We need 400 hollow shafts a year that take a toothed belt's drive into a roller brush. Count from the inner face of the arm, outward positive.

Two 25 x 42 x 9 mm ball bearings carry the shaft, one from 0 to 9 mm and one from -21 to -12 mm. A belt pulley with a 25 mm bore and an 8 mm keyway, 21 mm wide, is centred at 28.5 mm and has to slide on by hand. A 12 mm hexagon rod passes right through, takes the torque on to the rollers, and must pull out for brush changes. The rollers on either side begin at -26 and 40.5 mm.

Peak torque is 11 N m, with 432 N of belt pull. The shaft turns at 375 rpm in spray.

Turning from 6061-T6 bar gives all the journals in line. Between the bearings stands a 30 mm collar, 12 mm long, against whose shoulders both inner rings bear. The journals are 25.01 mm for a light press. Beyond the arm's bearing the shaft drops to 24.94 mm, so bearing and pulley slide over it.

The belt's 432 N acts 24 mm outside the middle of the arm's bearing: 10.4 N m, or about 7 MPa. The key is the tighter place. Its seat, 8 x 18 mm and 4 mm deep, lies over a flat of the hexagon bore, which leaves 2.4 mm of metal; over a corner only 1.5 mm would remain.

The bore is broached to 12.2 mm across flats, with 15 mm mouths to lead the rod in. That play lets the rod fret, so the shaft is hard anodised in its bore, with the whole outside masked. A 0.05 mm layer adds about as much to a diameter: it would bring the journals to 25.06 mm, far too tight for a light press, and the 24.94 mm length to 24.99 mm, where bearing and pulley may stick. The bore closes to 12.15 mm, which still lets the rod through. At 64 mm long, from -24 to 40 mm, it clears both rollers.

The part in build123d (millimetres):

```python
"""Drive shaft."""

import math
from build123d import *

BEARINGS = {"6001": (12, 28, 8, 17.1), "6002": (15, 32, 9, 20.4), "6905": (25, 42, 9, 30.5)}  # bore, outside, width, inner ring
LEAD = 0.5  # lead-in chamfer
JOURNAL_D = 25
SHOULDER_D = 30
PRESSED_D = JOURNAL_D + 0.01  # k5 bearing seats
ARM_T = 10
DRIVE_ARM_Z = 686
HEX_AF = 12
HEX_BORE = 12.2
HEX_MOUTH = 15
DRIVE_SHAFT_END = 40
SHAFT_SLIP = 0.06
DRIVE_COLLAR, DRIVE_TAIL = 12, 12
BELT_Z = 714.5
KEY_W, KEY_H, KEY_L, KEY_DEEP = 8, 7, 18, 4  # DIN 6885


def polar(r, angle):
    return r * math.cos(math.radians(angle)), r * math.sin(math.radians(angle))


def cut_holes(holes):
    """Cuts drilled, tapped, reamed and countersunk holes into the part being built."""
    for hole in holes:
        r, deep, wide = hole["d"] / 2, hole["depth"], hole.get("tap", hole.get("ream", hole["d"])) / 2
        full, mouth = hole.get("tap_depth", deep), hole.get("countersink", 0) / 2
        wall = [(mouth, 0), (wide, mouth - wide)] if mouth else [(wide, 0)]
        wall += [(wide, full), (r, full), (r, deep)] if full < deep else [(wide, deep)]
        outline = Wire.make_polygon([(x, 0, z) for x, z in [(0, 0), *wall, (0, deep + r / math.tan(math.radians(59)))]])
        add(Plane(hole["at"], z_dir=hole["along"]) * Solid.revolve(Face(outline), 360, Axis.Z), mode=Mode.SUBTRACT)


def hexagon(flats, z0, z1, mode=Mode.ADD):
    add(Solid.extrude(Face(Wire.make_polygon([(*polar(flats / math.sqrt(3), 60 * k), z0) for k in range(6)])), (0, 0, z1 - z0)), mode=mode)


def half_section(points):
    """Half the section of a round piece, from (diameter, z) points, to be revolved about Z."""
    with BuildSketch(Plane.XZ) as section:
        Polygon(*[(d / 2, z) for d, z in points], align=None)
    return section.sketch


SEAT_DEEP = BEARINGS["6905"][2]
KEY_Z, HEX_LEAD = BELT_Z - DRIVE_ARM_Z, (HEX_MOUTH - HEX_AF) / 2


def shaft_points(shoulder, end, tail=0):
    """As turned and drilled, before the hexagon is broached; tail is a second journal behind the shoulder."""
    slip, start = JOURNAL_D - SHAFT_SLIP, -shoulder - tail
    inner = [(JOURNAL_D - 2 * LEAD, start), (PRESSED_D, start + LEAD), (PRESSED_D, -shoulder)] if tail else []
    outer = [(PRESSED_D, SEAT_DEEP), (slip, SEAT_DEEP + 1), (slip, end - 1), (slip - 2, end)] if end > ARM_T else [(PRESSED_D, end - LEAD), (JOURNAL_D - 2 * LEAD, end)]
    return [(HEX_AF, start + HEX_LEAD), (HEX_MOUTH, start), *inner, (SHOULDER_D, -shoulder), (SHOULDER_D, 0), (PRESSED_D, 0), *outer,
            (HEX_MOUTH, end), (HEX_AF, end - HEX_LEAD)]


def hollow_shaft(shoulder, end, holes=(), tail=0):
    with BuildPart() as shaft:
        revolve(half_section(shaft_points(shoulder, end, tail)), Axis.Z)
        hexagon(HEX_BORE, -shoulder - tail, end, Mode.SUBTRACT)
        cut_holes(holes)
    return shaft.part


with BuildPart() as shaft:
    add(hollow_shaft(DRIVE_COLLAR, DRIVE_SHAFT_END, tail=DRIVE_TAIL))
    with BuildSketch(Plane.ZX.offset(JOURNAL_D / 2 - KEY_DEEP)):  # over a flat of the bore
        with Locations((KEY_Z, 0)):
            SlotOverall(KEY_L, KEY_W)
    extrude(amount=KEY_H, mode=Mode.SUBTRACT)

result = shaft.part
```
